Behind the elbow of a welding robot, a motor's tail, several plugs and loops of cable stand out through a window. They need a closed cover that a fitter can take off. Measure from the window's centre on the housing's face, looking forward.

- Housing: a flat face with four M5 threads on a 112 mm square, round a window 104 high and 114 wide, whose corners are cut off by 16. A gasket fills 0.85 mm.
- Contents: cable loops reach 110 mm behind the face.
- A round user socket sits on the cover's right side, 34 above the centre and 84.85 behind the face. It seats 70 from the centre. Its M12 × 1 thread is 16 long and takes a nut 6 thick; its flange is 32 across.
- All four screws must be reachable from behind with the socket fitted.
- Spatter, dust and knocks, but no working load.
- One per robot, 400 a year.

What this cover needs is depth, a tight rim and resistance to hot spatter. Spatter would mark a plastic cup, and a folded box would have open corners, so it is a sand casting in A356. It is cast on its rim, with 1.2° of draft; the rim is then faced, and the holes are drilled. The socket's boss stands 9 mm out from the flank, across the draw, so a side core that reaches down to the rim forms it.

The cup is 135 deep with a 4 mm wall, which leaves 131 inside for the 110 mm of cable. A flange 128 square and 8 thick spreads the screws' force over the gasket.

The cup is nearly as wide as its flange, so its four corners are cut off by 24 mm. That leaves room for the M5 heads and a straight way for the key.

A hollow boss of 34 mm brings the socket's seat out to 70, with a 4 mm wall for its thread and nut. The boss reaches up to 51 mm from the centre, just short of the screw's head at 51.75.

CAD program (FreeCAD, mm):

```python
"""Elbow cover. X points up, Y to the left and Z backward, from the middle of its rim, 0.85 behind the housing's face."""

import math
import FreeCAD as App
import Part
from FreeCAD import Vector

LEAD_IN = 0.5
DRAFT = 1.2
CLEARANCE = {3: 3.4, 4: 4.5, 5: 5.5, 6: 6.6, 8: 9, 10: 11, 12: 12.5}

GASKET_GAP = 0.85
REAR_COVER_SIZE = 128
REAR_COVER_DEPTH = 135
REAR_COVER_WALL = 4
REAR_COVER_CORNER = 24
REAR_COVER_FLANGE = 8
REAR_COVER_SCREWS = [(x, y) for x in (-56, 56) for y in (-56, 56)]
USER_SOCKET = App.Placement(Vector(34, -REAR_COVER_SIZE / 2 - 6, 84), App.Rotation(Vector(1, 0, 0), 90))
USER_BOSS_D = 34  # just low enough for the corner screw to pass


def rounded_outline(centres, r, z):
    """Equal arcs around the centres, counterclockwise from +x, joined by their tangents."""
    step = 360 / len(centres)
    arcs = [
        Part.makeCircle(r, Vector(x, y, z), Vector(0, 0, 1), k * step, (k + 1) * step)
        for k, (x, y) in enumerate(centres)
    ]
    edges = []
    for k, arc in enumerate(arcs):
        following = arcs[(k + 1) % len(arcs)]
        edges.append(arc)
        edges.append(Part.makeLine(arc.valueAt(arc.LastParameter), following.valueAt(following.FirstParameter)))
    return Part.Wire(edges)


def drafted(centres, r, height):
    """A rounded block that narrows upward by the draft."""
    top_r = r - height * math.tan(math.radians(DRAFT))
    return Part.makeLoft([rounded_outline(centres, r, 0), rounded_outline(centres, top_r, height)], True, True)


def rod(d, z0, z1, at):
    return Part.makeCylinder(d / 2, z1 - z0, Vector(0, 0, z0)).transformed(at.toMatrix())


def elbow_cover_cup(wall=0):
    """The cup over the roll motor's tail with the boss for the user's socket, or their room."""
    size = REAR_COVER_SIZE - 2 - 2 * wall
    corner = REAR_COVER_CORNER - 0.6 * wall
    r = 16 - wall
    height = REAR_COVER_DEPTH - wall

    # centres of the roundings where the corner chamfers meet the sides
    a = size / 2 - r
    b = size / 2 - corner - r * math.tan(math.radians(22.5))
    cup = drafted([(a, b), (b, a), (-b, a), (-a, b), (-a, -b), (-b, -a), (b, -a), (a, -b)], r, height)

    top_edges = [e for e in cup.Edges if e.BoundBox.ZMin > height - 0.01]
    cup = cup.makeFillet(10 - wall, top_edges)
    return cup.fuse(rod(USER_BOSS_D - 2 * wall, -40, -wall, USER_SOCKET)).removeSplitter()


# Skin
c = REAR_COVER_SIZE / 2 - 8
flange = drafted([(c, c), (-c, c), (-c, -c), (c, -c)], 8, REAR_COVER_FLANGE)
skin = flange.fuse(elbow_cover_cup()).removeSplitter()

# Room, open through the rim
room = elbow_cover_cup(REAR_COVER_WALL)
mouth = min(room.Faces, key=lambda f: f.CenterOfMass.z)
room = room.fuse(mouth.extrude(Vector(0, 0, -30)))

cover = skin.cut(room)

# Clearance holes
for x, y in REAR_COVER_SCREWS:
    at = App.Placement(Vector(x, y, REAR_COVER_FLANGE), App.Rotation())
    cover = cover.cut(rod(CLEARANCE[5], -REAR_COVER_FLANGE - GASKET_GAP - LEAD_IN, LEAD_IN, at))
cover = cover.cut(rod(CLEARANCE[12], -8, 1, USER_SOCKET))

result = cover.removeSplitter()
Part.show(result)
```
